The front end of a sheet-metal deck on a small teaching vehicle is open and has to be closed by a panel that also holds both head lamps. Taking the centre plane and the deck's underside as datums, the skirts' inner faces lie 202.5 mm out, and the skirts are 23.5 mm deep at the very front and 43.5 mm deep from 30 mm further back; each lamp has a face 32 mm across and an M12 stem, and sits 110 mm out and 23 mm down. Students lift and push the vehicle by this edge with bare hands, and the yearly need is 50.

I close the nose with one piece of 1.5 mm DC01, laser cut and folded twice. The top flange reaches 24 mm back from the face, under the deck, where it is welded, and stiffens the upper edge.

The face is 402 mm wide, which leaves 1.5 mm to each skirt so that it slides in without forcing. Its lower corners are cut off at 45° over 15 mm. The slope starts where the skirts end at the front, 23.5 mm down, and the lower edge lies 43.5 mm down, level with their full depth. That leaves 4.5 mm below the lamps. Beside the lower flange the face ends 38.5 mm down, 2 mm clear of the bend, so that the fold doesn't tear it.

Two 12.5 mm holes take the lamps' stems, with nuts behind. Cut edges are broken by 0.3 mm and the lower corners rounded to 5 mm, for the hands. That alone is not enough for lifting: the fingers then bear on the lower edge, and bare 1.5 mm sheet, with 0.9 mm of flat between its chamfers, would dig into them. So the lower edge has the second fold, a flange 350 mm long that reaches 12 mm back from the face and gives the fingers 8.7 mm of flat behind a round bend. The bend takes up 3 mm of the 4.5 mm below the lamps, and their faces still sit on flat sheet with 1.5 mm to spare.

The model, in FreeCAD:

```python
"""Nose fascia. x runs from the centre plane, y is the height above the floor, with the deck's underside at 472, and z points forward, out of the face."""

import math
import FreeCAD as App
import Part
from FreeCAD import Vector

FRAME_TOP = 472
SHEET = 1.5
EDGE_BREAK = 0.3
DECK_Z = FRAME_TOP + SHEET
DECK_NARROW = 204
SKIRT = 45
FASCIA_LAP = 24
GRIP_HALF, GRIP_DEEP = 175, 12  # the lower flange, on which lifting fingers bear
HEAD_LAMP_X, HEAD_LAMP_Z = 110, 449


def outline(points):
    """A closed face through (x, y) or (x, y, corner radius)."""
    corners = [Vector(p[0], p[1], 0) for p in points]
    bends = []
    for i, p in enumerate(points):
        corner = corners[i]
        if len(p) < 3:
            bends.append((corner, None, corner))
            continue
        radius = p[2]
        before = (corners[i - 1] - corner).normalize()
        after = (corners[(i + 1) % len(corners)] - corner).normalize()
        angle = before.getAngle(after) / 2
        reach = radius / math.tan(angle)
        middle = corner + (before + after).normalize() * (radius / math.sin(angle) - radius)
        bends.append((corner + before * reach, middle, corner + after * reach))
    edges = []
    for i, (start, middle, end) in enumerate(bends):
        edges.append(Part.LineSegment(bends[i - 1][2], start).toShape())
        if middle is not None:
            edges.append(Part.Arc(start, middle, end).toShape())
    return Part.Face(Part.Wire(edges))


def both_sides(half):
    """An outline from its right half."""
    return [*half, *[(-x, *rest) for x, *rest in reversed(half)]]


def flange(half, y, out, t, height, radius):
    """Folds a flange square down from a sheet on z = 0 to t, at a radius of t. Its outer face lies at y and looks along y (out 1) or against it (-1),
    and the sheet ends 2 t short of it. height: from the sheet's front to the free edge, whose corners have the given radius."""
    centre = Vector(-half, y - out * 2 * t, -t)
    front, side = Vector(0, 0, 1), Vector(0, out, 0)
    slant = (front + side).normalize()
    bend = Part.Face(Part.Wire([
        Part.Arc(centre + front * 2 * t, centre + slant * 2 * t, centre + side * 2 * t).toShape(),
        Part.LineSegment(centre + side * 2 * t, centre + side * t).toShape(),
        Part.Arc(centre + side * t, centre + slant * t, centre + front * t).toShape(),
        Part.LineSegment(centre + front * t, centre + front * 2 * t).toShape(),
    ])).extrude(Vector(2 * half, 0, 0))
    plate = outline([(-half, 2 * t), (half, 2 * t), (half, height, radius), (-half, height, radius)]).extrude(Vector(0, 0, t))
    plate.Placement = App.Placement(Vector(0, min(y, y - out * t), t), App.Rotation(Vector(1, 0, 0), -90))
    return [bend, plate]


half, top, low = DECK_NARROW - 2 * SHEET, FRAME_TOP - 2 * SHEET, DECK_Z - SKIRT
# beside the lower flange the face ends 2 clear of the bend
face = outline(both_sides([(GRIP_HALF, low + 2 * SHEET), (GRIP_HALF, low + 5, 1), (half - 15, low + 5, 5), (half, low + 20, 5), (half, top)])).extrude(Vector(0, 0, SHEET))
fascia = face.multiFuse(
    flange(half, FRAME_TOP, 1, SHEET, FASCIA_LAP, 2)
    + flange(GRIP_HALF, low, -1, SHEET, GRIP_DEEP, 5)
)
for x, y in both_sides([(HEAD_LAMP_X, HEAD_LAMP_Z)]):
    fascia = fascia.cut(Part.makeCylinder(12.5 / 2, SHEET + 2, Vector(x, y, -1)))
fascia = fascia.removeSplitter()

# the outline is tangent all round, so the chamfers run on from the upper flange's free edge
free_edges = [e for e in fascia.Edges if e.Length > 2 * SHEET and e.BoundBox.ZMax < SHEET - FASCIA_LAP + 0.1]
result = fascia.makeChamfer(EDGE_BREAK, free_edges)
Part.show(result)
```
